Six motor leads rise through a steel tube in the middle of a robot's base, as a bundle 40 mm thick. The turret above turns ±170°, so the bundle twists and rubs at the tube's top edge. Protect it there.

The tube is 62 mm inside and 68 outside, with a square end that has 1 mm chamfers inside and out. The bundle runs straight for 21 mm above that end, then bends away at a radius of 80. A shaft seal runs on the tube's 68 mm surface just below, and it has to slide off over your part when it's renewed. The part must stay put without a fastener, in dry air at up to about 60 °C. 300 a year.

What rubs the leads should be smooth and softer than steel, so the bush is acetal. At 300 a year it's turned from tube, without a mould.

A 12 mm neck, 62.6 ±0.05 in diameter, presses into the 62 mm tube, to hold by its own spring. A neck of 62.1 won't stay put: at 60 °C acetal outgrows the steel by 0.24 mm, and once half of that 0.34 mm squeeze has crept away, the neck is 0.07 mm loose when it cools to 20 °C. At 62.6 the same creep leaves about 0.18 mm of squeeze, and 0.12 with the smallest neck in the widest bore. For that, the tube's designer is asked to hold the bore to 62 H9. A 6 mm collar covers the tube's end. The collar is 68 across, the same as the tube, so the seal slides over it.

The bore is 54 mm, and about 53.4 in the neck once that is pressed in. This gives the 40 mm bundle about 6.7 mm all round to twist in, and leaves 4.3 mm of wall in the neck. Both mouths have 1.5 mm chamfers, so no sharp edge meets a lead. The bush ends 15 mm below the point where the bundle starts to bend.

CAD program (build123d, mm):

```python
"""Tube bush."""

import math
from collections import namedtuple
from dataclasses import dataclass
from build123d import *

DRILL_POINT = 140
Thread = namedtuple("Thread", "pitch clear head key bore")
METRIC = {3: Thread(0.5, 3.4, 5.5, 2.5, 6.5), 4: Thread(0.7, 4.5, 7, 3, 8), 5: Thread(0.8, 5.5, 8.5, 4, 10), 6: Thread(1, 6.6, 10, 5, 11),
          8: Thread(1.25, 9, 13, 6, 15), 10: Thread(1.5, 11, 16, 8, 18), 12: Thread(1.75, 13.5, 18, 10, 20)}
WAYS = {"+X": ((1, 0, 0), (0, 1, 0)), "-X": ((-1, 0, 0), (0, -1, 0)), "+Y": ((0, 1, 0), (-1, 0, 0)),
        "-Y": ((0, -1, 0), (1, 0, 0)), "+Z": ((0, 0, 1), (1, 0, 0)), "-Z": ((0, 0, -1), (1, 0, 0))}


def facing(way, level, at=(0, 0)):
    """The plane that looks along `way` at that coordinate; `at` holds the other two coordinates."""
    a, b = at
    origin = {"X": (level, a, b), "Y": (a, level, b), "Z": (a, b, level)}[way[1]]
    return Plane(origin, x_dir=WAYS[way][1], z_dir=WAYS[way][0])


def on(way, level, at=(0, 0), turn=0):
    return facing(way, level, at).location * Rot(0, 0, turn)


def lathed(profile):
    """The solid of an (r, z) profile about Z."""
    return Solid.revolve(Face(Wire.make_polygon([(r, 0, z) for r, z in profile])), 360, Axis.Z)


def stepped(outside, inside=(), chamfer=0.5):
    """The (r, z) profile of a turned piece from (diameter, from, to) steps, with every outer corner chamfered."""
    points = [p for d, z0, z1 in outside for p in ((d / 2, z0), (d / 2, z1))]
    points += [p for d, z0, z1 in reversed(inside) for p in ((d / 2, z1), (d / 2, z0))] or [(0, outside[-1][2]), (0, outside[0][1])]
    profile = []
    for (r0, z0), (r, z), (r1, z1) in zip(points[-1:] + points, points, points[1:] + points[:1]):
        before, after = math.hypot(r - r0, z - z0), math.hypot(r1 - r, z1 - z)
        c = min(chamfer, 0.4 * before, 0.4 * after)
        if r and c > 0.15 and (r - r0) * (z1 - z) > (z - z0) * (r1 - r):
            profile += [(r + (r0 - r) * c / before, z + (z0 - z) * c / before), (r + (r1 - r) * c / after, z + (z1 - z) * c / after)]
        else:
            profile.append((r, z))
    return profile


def turn_up(profile, mode=Mode.ADD):
    """Revolves an (r, z) profile about Z in the part that is being built."""
    with BuildSketch(Plane.XZ, mode=Mode.PRIVATE) as half:
        Polygon(*profile, align=None)
    revolve(half.sketch, Axis.Z, mode=mode)


@dataclass(frozen=True)
class Holes:
    """Drilled holes; depth is that of the full diameter, or of the thread. head: a counterbore (diameter, depth)."""
    way: str
    level: float
    spots: list
    d: float
    depth: float
    tap: bool = False
    ream: bool = False
    head: tuple = None
    above: float = 0
    spare: float = 1  # how far the drill goes past a reamer
    fine: float = 0  # a thread's pitch, if it isn't the coarse one

    @property
    def pitch(self):
        return self.fine or METRIC[self.d].pitch

    @property
    def drill(self):
        return round((self.d - self.pitch) * 20 + 0.01) / 20 if self.tap else round(self.d - 0.2 * self.ream, 2)

    @property
    def tip(self):
        """Depth of the drill's point."""
        shoulder = self.depth + (2 * self.pitch if self.tap else self.spare * self.ream)
        return shoulder + self.drill / 2 / math.tan(math.radians(DRILL_POINT / 2))

    def cutters(self):
        r, core = self.d / 2, self.drill / 2
        profile = [(0, -self.tip), (core, core / math.tan(math.radians(DRILL_POINT / 2)) - self.tip)]
        profile += [(core, -self.depth)] * (self.spare > 0) + [(r, -self.depth)] if r > core else []
        profile += [(r, -self.head[1]), (self.head[0] / 2, -self.head[1]), (self.head[0] / 2, self.above)] if self.head else [(r, self.above)]
        hole = lathed([*profile, (0, self.above)])
        return [on(self.way, self.level, at) * hole for at in self.spots]


def machine(features):
    """Cuts faces and seats, and then holes, in the part that is being built."""
    for drilled in (False, True):
        cutters = [cutter for feature in features if isinstance(feature, Holes) == drilled for cutter in feature.cutters()]
        if cutters:
            add(cutters, mode=Mode.SUBTRACT, clean=False)


TUBE_D = 68
TUBE_BORE = 62
# It keeps the bundle off the tube's rim; z = 0 is the tube's end. The neck's squeeze of 0.6 outlasts creep at 60 degrees
BUSH_PROFILE = stepped([(TUBE_BORE + 0.6, -12, 0), (TUBE_D, 0, 6)], [(TUBE_BORE - 8, -12, 6)], 1.5)
profile = BUSH_PROFILE
features = ()

with BuildPart() as piece:
    turn_up(profile)
    machine(features)

result = piece.part
```
